On a manipulator's test stand, a 50 mm square brace 2,320 mm long runs from the column down to a floor beam, and it needs a support part of the way along. Take the centre of the column's base plate, on its top face, as the datum, with z up. The support stands on that face at (-445, 335, 0) mm and meets a flat side of the brace at (-783, -481, 1025) mm, 970 mm from the brace's upper end. That side's outward normal is (0.49, 0.65, -0.58). The stand serves for runs without a load, indoors. Three supports a year.

The two given points are 1,353 mm apart, and the part only has to push or pull between them, so it is a straight piece of square tube with a mitre at each end.

The section is 40 × 40 × 3 mm in S235. Its radius of gyration is 14.9 mm, which gives a slenderness of 91. In the plane of the two tubes, the support cuts the brace's longest free length from 2,320 to 1,350 mm. Square to that plane it hardly holds the brace, whose free length there stays 2,320 mm. With the brace's 3 mm wall and radius of gyration of 19.0 mm, that is a slenderness of 122, under the usual limit of 180 for a strut.

The tube leans 40.8° from the vertical. It is turned so that two of its sides stand upright, which makes the foot a plain mitre of 40.8°. Only the upper cut is a compound one, about 17.5° off square, to lie flat on the brace. Both ends are then welded all round, without end plates or holes.

The model, in FreeCAD:

```python
"""Strut prop, drawn along its own axis: the origin is the middle of the cut on the brace, and z runs down the tube to the foot.

The places worked out below count z from the floor, 205 under the base plate's top face.
"""

import math
import FreeCAD as App
import Part
from FreeCAD import Vector

X, Y, Z = Vector(1, 0, 0), Vector(0, 1, 0), Vector(0, 0, 1)
STAND = 1040
STAND_HIGH = 150
STAND_PLATE = 25
FLOOR_FLANGE = 100
FLOOR_SHORT = 2000
STRUT_TUBE = (50, 50, 3, 6)
PROP_TUBE = (40, 40, 3, 6)
BASE_THICK = 30
BASE_Z = STAND_HIGH + STAND_PLATE
FOOT_Z = BASE_Z + BASE_THICK
RIB_WIDE = 230


def polar(radius, angle):
    return Vector(radius * math.cos(math.radians(angle)), radius * math.sin(math.radians(angle)), 0)


def at(x, y, z, up, along):
    """A place: origin, the way of the piece's z and of its x."""
    return App.Placement(Vector(x, y, z), App.Rotation(along, up.cross(along), up, "ZXY"))


def spot(place, *point):
    return place.multVec(Vector(*point))


def way(place, direction):
    return place.Rotation.multVec(direction)


class Member:
    def __init__(self, place, long, start, end):
        self.place = place
        self.long = long
        self.start = start
        self.end = end


def member(first, last, start=None, end=None, across=None):
    axis = (last - first).normalize()
    place = at(first.x, first.y, first.z, axis, axis.cross(Z) if across is None else across)
    cuts = [Z if n is None else way(place.inverse(), n if n.dot(axis) > 0 else n * -1) for n in (start, end)]
    return Member(place, (last - first).Length, *cuts)


def floor_beam(x, y, angle, long, face, across=Z):
    first = Vector(x, y, STAND_HIGH / 2)
    return member(first, first + polar(long, angle), face, across=across)


def on_beam(beam, along):
    return spot(beam.place, 0, FLOOR_FLANGE / 2, along) + Z * (STAND_HIGH / 2)


BACK_BEAM = floor_beam(-STAND / 2, 75, -130, FLOOR_SHORT, X, Z * -1)
SIDE_STRUT_ENDS = Vector(-375, -RIB_WIDE / 2, 2030), on_beam(BACK_BEAM, 1400)
SIDE_STRUT_WAY = (SIDE_STRUT_ENDS[1] - SIDE_STRUT_ENDS[0]).normalize()
SIDE_STRUT = member(*SIDE_STRUT_ENDS, Y, Z, App.Rotation(SIDE_STRUT_WAY, 45).multVec(Y.cross(SIDE_STRUT_WAY)))
PROP_FOOT = Vector(-445, 335, FOOT_Z)
PROP_FACE = max((way(SIDE_STRUT.place, n) for n in (X, X * -1, Y, Y * -1)), key=lambda n: n.dot(PROP_FOOT - SIDE_STRUT_ENDS[0]))
STRUT_PROP = member(spot(SIDE_STRUT.place, 0, 0, 970) + PROP_FACE * (STRUT_TUBE[0] / 2), PROP_FOOT, PROP_FACE, Z)


def oblong(x0, x1, y0, y1, r):
    """A rectangular face with corners of radius r."""
    corners = [(x1 - r, y0 + r, -90), (x1 - r, y1 - r, 0), (x0 + r, y1 - r, 90), (x0 + r, y0 + r, 180)]
    arcs = [[Vector(x, y, 0) + polar(r, angle + turn) for turn in (0, 45, 90)] for x, y, angle in corners]
    edges = []
    for arc, following in zip(arcs, arcs[1:] + arcs[:1]):
        edges.append(Part.Arc(*arc).toShape())
        edges.append(Part.LineSegment(arc[2], following[0]).toShape())
    return Part.Face(Part.Wire(edges))


def hollow(wide, high, wall, r):
    outer = oblong(-wide / 2, wide / 2, -high / 2, high / 2, r)
    inner = oblong(wall - wide / 2, wide / 2 - wall, wall - high / 2, high / 2 - wall, r - wall)
    return outer.cut(inner).Faces[0]


section = hollow(*PROP_TUBE)
cut = STRUT_PROP

tube = section.translated(Vector(0, 0, -300)).extrude(Z * (cut.long + 600))

# waste beyond the slanted cut at each end
brace_waste = Part.makeBox(1000, 1000, 1000, Vector(-500, -500, -1000))
brace_waste.Placement = App.Placement(Vector(0, 0, 0), App.Rotation(Z, cut.start))
foot_waste = Part.makeBox(1000, 1000, 1000, Vector(-500, -500, 0))
foot_waste.Placement = App.Placement(Vector(0, 0, cut.long), App.Rotation(Z, cut.end))

result = tube.cut(brace_waste).cut(foot_waste)
Part.show(result)
```
